The servo needs a label that identifies it on the finished car. It goes on a raised, flat panel on top of the black glass-filled nylon case. The flat area is 10.9 × 16.5 mm; beyond it the panel's edges are rounded and fall away. A horn swings over the panel with 1.4 mm of clearance.

Expect mud, rain, sunlight and wiping with a wet cloth. It is put on by hand as the last step, after the electrical test. This is a cheap product made 200,000 times a year, so the label must cost next to nothing.

Paper would soak and tear on a car that is wiped down, so the label is self-adhesive polyester film, cut from the roll with a steel-rule die. Blank film would identify nothing, so it is printed in four lines along its length: WATERPROOF, SERVO, 3 kg cm, 4.8–6 V. Capitals and figures are 1.5 mm high and the lines 2 mm apart, which takes 7.5 mm of the label's 9.4 mm. The lettering is a narrow sans-serif, about 1.25 mm a letter with its gap, so WATERPROOF takes 12.5 mm of the 15 mm; in letters of ordinary width it would fill all 15 mm. The ink is carbon black, which sunlight does not fade, and a clear polyester cover keeps mud and the cloth off it. Film, cover and the adhesive under each are 0.025 mm thick, 0.1 mm together. Printing and covering are done on the roll before it is cut, so they add little to the cost.

It measures 9.4 × 15 mm and is centred on the flat area, which leaves 0.75 mm on every side. Placing by hand wanders by some 0.5 mm, and a tilt of 1° adds 0.13 mm at the corners, 0.63 mm together. A label of 10.2 × 15.4 mm would leave only 0.35 and 0.55 mm a side, so an edge could run onto the panel's rounding, where it would lift. The middle of the flat area lies 7.3 mm from the case's middle, toward the motor end. The servo's assembly model has the label 0.25 mm farther out, which would leave only 0.5 mm at that edge, so its designer is asked to move it to 7.3 mm. The corners are rounded, since a sharp corner is the first to peel; their radius is 1 mm, because steel rule about 0.7 mm thick cannot be bent as tight as 0.3 mm. At 0.1 mm thick, the label takes up little of the 1.4 mm under the horn.

The model, in CadQuery:

```python
"""Label."""

import cadquery as cq

LABEL_L = 9.4
LABEL_W = 15
LABEL_T = 0.1  # printed film, clear cover and the adhesive under each
LABEL_R = 1  # steel rule bends no tighter than about this

result = (
    cq.Workplane("XY")
    .rect(LABEL_L, LABEL_W)
    .extrude(LABEL_T)
    .edges("|Z")
    .fillet(LABEL_R)
)
```
